Six M5 screws clamp a robot's cast aluminium wrist body to the reducer that tilts it. Their heads would dig into the aluminium, so we need a part between heads and casting.

The screws stand on a 27 mm circle and have low heads, Ø8.5 and 3.5 mm high. They pass through a flat web 5 mm thick, at the bottom of a 38 mm bore. A 4 mm dowel from the reducer, 10 mm long, also comes through the web, 15 mm from the axis and midway between two screws, and ends level with the web's face. The casting yields at 165 MPa. Each screw is tightened to about 9 kN, and the joint must carry 44 N·m.

Space is short: a gear turns inside the body, and its teeth come within 5.9 mm of the web's face. The part runs in the gear grease and is dropped in by hand through the bore. One for each robot, 800 a year.

A bare head presses on only 33 mm², so 9 kN would give 273 MPa, well over the casting's yield. Separate washers would be small and fiddly to place at the bottom of a bore; one ring under all six heads goes in at once.

Its outside is 37.4 mm, which drops into the 38 mm bore with 0.3 mm all round. With a 16 mm hole and six 5.5 mm screw holes, 755 mm² remain. Six screws then press with 54,000 / 755 = 72 MPa on average, but 2 mm of steel spreads the force only close to each head. At 30° to the screw's axis it reaches a circle of 8.5 + 2 × 2 × tan 30° = 10.8 mm, which leaves 68 mm² round the hole. There the casting sees about 9,000 / 68 = 132 MPa, still under its 165 MPa.

The gear sets the thickness. From 5.9 mm the heads take 3.5, which leaves 2.4 mm. I use 2 mm, so the heads clear the teeth by about 0.4 mm. A dowel that stood proud of the web would lift the ring and use up that gap, so press it to the floor of its 5.5 mm deep hole in the reducer; it then ends 0.5 mm below the web's face.

The ring is flat and has no threads, so it is laser-cut from C45 sheet, tumbled to take off the burrs and blackened.

CAD program (CadQuery, mm):

```python
"""J5 pressure ring. It spreads the force of the six output screws over the tilt body's web."""

import cadquery as cq

CLEARANCE = {3: 3.4, 4: 4.5, 5: 5.5, 6: 6.6, 8: 9, 10: 11, 12: 13.5, 14: 15.5}
PRESSURE_RING = (16, 37.4, 2)
SW17_SCREWS = (5, 6, 27, 30)  # thread, count, pitch circle, start angle

bore, d, thick = PRESSURE_RING
screw_d, count, pitch_circle, start = SW17_SCREWS

result = (
    cq.Workplane("XY")
    .circle(d / 2)
    .circle(bore / 2)
    .extrude(thick)
    # Clearance holes
    .faces(">Z")
    .workplane(origin=(0, 0, thick))
    .polarArray(pitch_circle / 2, start, 360, count)
    .hole(CLEARANCE[screw_d])
)
```
